Close the top of a fuse tube so that it can be opened with a spanner each time the fuse is replaced. Heights are from the top face of the fuse link's button, which is 25.4 mm across. The part must press that button onto its seat with good contact, since 200 A passes there, and it must hold back the gas when the fuse blows.

It screws into a brass head with an M28 × 1.5 thread that reaches up to 9.5 mm. As the tube is swung shut, the part also slides into the throat of a steel hood, 28 mm wide, and stops against its edge. That edge meets it at a height of about 19 to 21 mm and presses sideways with up to 160 N. It hangs at the far end of a swinging holder, so weight counts. Outdoors, 20,000 a year.

Everything here is round except the spanner's grip, so I turn the cap from free-cutting brass bar and mill two flats.

The thread is 10.5 mm long, seven turns. The rim below it presses the button in a ring outside an 18 mm bore. That bore goes 21 mm deep and takes out about 45 g, yet leaves a solid end 5.5 mm thick against the gas.

Above a tapered relief the head is 26 mm across, 1 mm clear of the hood's throat on each side. The cap is 26.5 mm long, so it reaches well past the hood's edge.

With a thread of only 8 mm, the plain taper jams in the brass head: at 9.5 mm it is still 26.8 mm across, and the thread there is only about 26.4 mm across inside. The rim then stops about 0.5 mm short of the button. So I run the thread at full depth up to 10.5 mm, and the taper starts 1 mm above the brass head. The cap's own head is narrower than the thread's root, about 26.2 mm, so the threading tool can run out over it.

The flats are 22 mm apart and 10 mm high, which a common spanner fits. They lie at the height where the hood touches. If the cap comes tight with a flat toward the hood, the holder closes up to 2 mm further. I accept that in exchange for a shorter cap.

The part in build123d (millimetres):

```python
"""Fuse cap."""

from build123d import *

BORE_D = 18
THREAD_D = 28
RELIEF = 2.5
CAP_D, CAP_L = 26, 26.5
CAP_THREAD, CAP_HOLLOW, CAP_AF, CAP_FLATS = 10.5, 21, 22, 10  # the cap is a hollow plug with spanner flats; its thread ends above the brass head
HIGH = (Align.CENTER, Align.CENTER, Align.MAX)

bore, thread, head = BORE_D / 2, THREAD_D / 2, CAP_D / 2
with BuildPart() as cap:
    with BuildSketch(Plane.XZ):
        Polygon((0, CAP_HOLLOW), (bore, CAP_HOLLOW), (bore, 0), (thread - 1, 0), (thread, 1), (thread, CAP_THREAD), (head, CAP_THREAD + RELIEF),
                (head, CAP_L - 0.5), (head - 0.5, CAP_L), (0, CAP_L))
    revolve()
    with Locations((0, 0, CAP_L)), GridLocations(0, CAP_AF + CAP_D, 1, 2):
        Box(CAP_D, CAP_D, CAP_FLATS, align=HIGH, mode=Mode.SUBTRACT)

result = cap.part
```
